This is the crown of a heavy swivel fork, which joins a slewing ring above to two wheel cheeks below and turns endlessly under a 50 t cart. Measured from the swivel's axis, a ring seat of 354 mm outside and 200 mm bore is welded on top, twenty M16 bolts on a 298 mm circle pass up through both into the ring, the ring's outer screws sit on a 412 mm circle and must be reached from below for retightening, the cheeks are 25.4 mm thick and 410 long with inner faces at 198 mm, a cross web under the crown ends 188 mm out, away from the wheels, and a fixed girder face stands at 339 mm. It passes on 148 kN and 39 kN m, the tyres run 20 mm below its underside, water may collect inside the ring, and 40 are needed a year.

The tilting moment governs: the most loaded bolt sees about 4 × 39 / (20 × 0.298) = 26 kN, and the plate must carry this across to the cheeks. I use 38.1 mm S355. The seat and ring stiffen it further, and its stress is to be gauged under proof load.

A 480 mm square covers the cheeks, whose outer faces are 447 mm apart. Its sharp corners would sweep 339.4 mm and touch the girder. With a 50 mm radius they sweep 319 and clear it by 20.

The outline is plasma cut and the bolt holes drilled, 18 mm for M16. One 22 mm hole, 206 mm from the axis and just beyond the web, lets a key reach every outer screw in turn as the fork is swung. A 60 mm hole in the middle drains the ring.

The part in CadQuery (millimetres):

```python
"""Fork top."""

import cadquery as cq

T38 = 38.1
FORK_TOP = 480
FORK_TOP_R = 50
RING_OUTER_PCD = 412
RING_INNER_PCD = 298
RING_BOLTS = 20
RING_HOLE = 18

result = (
    cq.Workplane("XY")
    .box(FORK_TOP, FORK_TOP, T38, centered=(True, True, False))
    .edges("|Z")
    .fillet(FORK_TOP_R)
    .faces(">Z")
    .workplane(origin=(0, 0, T38))
    .hole(60)  # drain
    .faces(">Z")
    .workplane(origin=(0, 0, T38))
    .polarArray(RING_INNER_PCD / 2, 180 / RING_BOLTS, 360, RING_BOLTS)
    .hole(RING_HOLE)
    .faces(">Z")
    .workplane(origin=(0, 0, T38))
    .pushPoints([(-RING_OUTER_PCD / 2, 0)])
    .hole(22)  # a key reaches each ring screw as the fork is turned
)
```
